The cabinet of a robot cell has a welded frame inside its sheet shell. This member lies along the floor on each side and holds the frame down. Datum: its rear end, measuring forward.

- It rests on a 20 mm steel floor with M8 threads at 148, 578 and 1008, on its centre line.
- Two 40 × 40 posts are welded on top, at 0 to 40 and 1060 to 1100.
- The shell is welded along its outer side. The shell's front corner starts to curve at 1148.
- Room sideways: 45 from the shell's inner face.
- The cabinet comes off for major service, so it must unscrew from inside, from above.
- Load: half of an 85 kg cabinet, and 800 N from a person leaning on it. The robot doesn't load it.
- 40 a year, for 20 cells.

The member lies flat on the floor, so it hardly bends. What sets its size is the posts, the welds and the screws. Square tube of 40 × 40 × 4 mm in S235 matches the posts and gives flat faces to weld to. Angle would be lighter, but its upright leg would be in the posts' way.

It is sawn square to 1128 mm. That passes the front post by 28 mm, room for a weld across the post's face, and ends 20 mm before the shell curves.

Each screw has two holes in line, drilled in a jig: 9 mm in the bottom wall, and 16 mm in the top wall. The 13 mm head drops through the top and clamps only the bottom wall. A long screw through both walls would squeeze the tube and work loose. The large hole leaves 12 mm of wall on either side.

The model, in build123d:

```python
"""Bottom rail, along z: its front end is z = 0, and its rear end, the datum, is z = 1128. +x is down."""

import math
from build123d import *

CLEAR = {2.5: 2.9, 3: 3.4, 4: 4.5, 5: 5.5, 6: 6.6, 8: 9, 10: 11, 12: 13.5}
BASE_TOP = 123
REAR = 250
WIDTH = 544
SHEET = 2
DECK_TOP = 1048
DECK_SHEET = 3
CONSOLE_EDGE = -698
CONSOLE_SLOPE = 40
REAR_SLOPE = 45
DECK_SCREWS = (-670, -240, 190)
TUBE = 40
TUBE_WALL = 4
TUBE_CORNER = 6
FRONT_POST_AT = -832
BOTTOM_RAIL_FRONT = -880
RAIL_SCREWS = (-760, -330, 100)
REAR_SCREWS = (230, 580, 930)


def holes(diameter, z0, z1, spots=((0, 0),), at=Plane.XY, mode=Mode.SUBTRACT):
    """Round holes from z0 to z1 in the frame at."""
    add([Solid.make_cylinder(diameter / 2, abs(z1 - z0), Plane(at.location * Pos(x, y, min(z0, z1)))) for x, y in spots], mode=mode)


DECK_UNDER = DECK_TOP - DECK_SHEET
RAIL_Y = WIDTH / 2 - SHEET - TUBE / 2


def slope_height(x, below=DECK_SHEET):
    """Height over x of a plane that lies so far below the console's face."""
    return DECK_TOP - (CONSOLE_EDGE - x) * math.tan(math.radians(CONSOLE_SLOPE)) - below / math.cos(math.radians(CONSOLE_SLOPE))


def slope_reach(z, below=DECK_SHEET):
    return CONSOLE_EDGE + (z - slope_height(CONSOLE_EDGE, below)) / math.tan(math.radians(CONSOLE_SLOPE))


def box_tube(width, height, wall, corner, length, start=0, end=0):
    """A length of hollow section along z; the mitres start and end tilt its cuts about y."""
    with BuildPart() as tube:
        with BuildSketch(Plane.XY.offset(-width)):
            RectangleRounded(width, height, corner)
            RectangleRounded(width - 2 * wall, height - 2 * wall, corner - wall, mode=Mode.SUBTRACT)
        extrude(amount=length + 2 * width)
        split(bisect_by=Plane((0, 0, 0), z_dir=(-math.tan(math.radians(start)), 0, 1)), keep=Keep.TOP)
        split(bisect_by=Plane((0, 0, length), z_dir=(-math.tan(math.radians(end)), 0, 1)), keep=Keep.BOTTOM)
    return tube.part


POST_TOP = slope_height(FRONT_POST_AT, DECK_SHEET + 1 + TUBE / 2)  # where the tubes' middles meet
RAIL_Z = DECK_UNDER - TUBE / 2
RAIL_FRONT, RAIL_REAR = slope_reach(RAIL_Z, DECK_SHEET + 1 + TUBE / 2), REAR - SHEET - TUBE / 2
KNEE, BROW = (90 - CONSOLE_SLOPE) / 2, CONSOLE_SLOPE / 2
FRAME_TUBES = {  # length, mitre at its start, mitre at its end
    "Bottom rail": (REAR - SHEET - BOTTOM_RAIL_FRONT, 0, 0),
    "Rear post": (DECK_UNDER - BASE_TOP - 2 * TUBE, 0, 0),
    "Front post": (POST_TOP - BASE_TOP - TUBE, 0, -KNEE),
    "Slope rail": (math.hypot(RAIL_FRONT - FRONT_POST_AT, RAIL_Z - POST_TOP), KNEE, -BROW),
    "Top rail": (RAIL_REAR - RAIL_FRONT, BROW, REAR_SLOPE),
    "Cross tube": (2 * RAIL_Y - TUBE, 0, 0)}
FRAME_HOLES = {  # wall (+x or -x), hole or thread, places along the tube
    "Bottom rail": [(1, CLEAR[8], [x - BOTTOM_RAIL_FRONT for x in RAIL_SCREWS]), (-1, 16, [x - BOTTOM_RAIL_FRONT for x in RAIL_SCREWS])],
    "Rear post": [(1, 4, [z - BASE_TOP - TUBE for z in REAR_SCREWS])],
    "Top rail": [(-1, 4, [x - RAIL_FRONT for x in DECK_SCREWS])]}
name = "Bottom rail"

with BuildPart() as tube:
    add(box_tube(TUBE, TUBE, TUBE_WALL, TUBE_CORNER, *FRAME_TUBES[name]))
    for wall, diameter, places in FRAME_HOLES.get(name, []):
        holes(diameter, 0, wall * TUBE, [(0, z) for z in places], Plane.YZ)

result = tube.part
```
